- Purpose: holds a humanoid's shoulder drive out from the chest frame.
- Datum: the drive's output face and axis; depths run back toward the chest.
- Drive: 84 mm across and 54 mm long, fitted from behind. Its mounting face is 4 mm deep, with a 61 mm spigot before it and six M4 threads on a 69 mm circle.
- Arm: a 59 mm boss turns inside the spigot's circle; beyond that the arm sweeps past 4.5 mm in front of the datum.
- Frame: a plate 50 mm deep with a 90 mm bore and four M4 threads on a 100 mm circle, at 45°.
- Load: 70 N m of torque and 70 N m of tilt.
- Make 100 a year, for dry indoor use.

A tube closed at the front suits a round drive that enters from behind. The bore is 85 mm, half a millimetre clear all round, and the outside is 90 mm. Even that 2.5 mm wall is lightly loaded: 70,000 / 14,600 mm³ = 4.8 MPa in bending. So 6061 is enough, and the piece is turned from thick tube.

The front wall is 7 mm thick, from 4 mm behind the datum to 3 mm before it. Its six screws are countersunk, because the arm passes only 1.5 mm away.

At the back a 110 x 4 mm flange carries the frame's screws. On their 100 mm circle the 7 mm heads clear the tube by 1.5 mm. A spigot 3 mm long enters the frame's bore and sets the axis. The two screw patterns are drilled in a jig after turning.

The model, in CadQuery:

```python
"""Shoulder barrel. Holds the shoulder pitch drive out from the frame."""

import cadquery as cq

SLIP = 0.03
LEAD = 0.5
CLEAR = 4.5  # M4
SINK = 2.24

FACE = 4  # depth of the mounting face
SPIGOT = 61
MOUNT = (4, 69)  # thread, circle
ARM_PLATE = 7  # under a shoulder drive
BARREL_D, BARREL_BORE, BARREL_BACK, BARREL_FLANGE, BARREL_CIRCLE = 90, 85, -50, (110, 4), 100
EDGE = 1.5  # chamfer round the front

front, outside, spigot = ARM_PLATE - FACE, BARREL_D / 2, (BARREL_D - SLIP) / 2
flange, thick = BARREL_FLANGE[0] / 2, BARREL_FLANGE[1]
inside, bore, end = SPIGOT / 2, BARREL_BORE / 2, BARREL_BACK - 3

# A profile of (r, z), with its corners cut
barrel_profile = [
    (inside, front),
    (outside - EDGE, front), (outside, front - EDGE),
    (outside, BARREL_BACK + thick),
    (flange - LEAD, BARREL_BACK + thick), (flange, BARREL_BACK + thick - LEAD),
    (flange, BARREL_BACK),
    (spigot, BARREL_BACK),
    (spigot, end + LEAD), (spigot - LEAD, end),
    (bore + LEAD, end), (bore, end + LEAD),
    (bore, -FACE),
    (inside + LEAD, -FACE), (inside, -FACE + LEAD),
]

barrel = cq.Workplane("XZ").polyline(barrel_profile).close().revolve(360, (0, 0), (0, 1))

# Countersunk clearance holes whose screw heads lie in the front face
barrel = (
    barrel.copyWorkplane(cq.Workplane("XY", origin=(0, 0, front)))
    .polarArray(MOUNT[1] / 2, 30, 360, 6)
    .cskHole(CLEAR, SINK * MOUNT[0], 90)
)

# Screw holes in the flange
barrel = (
    barrel.copyWorkplane(cq.Workplane("XY", origin=(0, 0, BARREL_BACK + thick)))
    .polarArray(BARREL_CIRCLE / 2, 45, 360, 4)
    .hole(CLEAR)
)

result = barrel
```
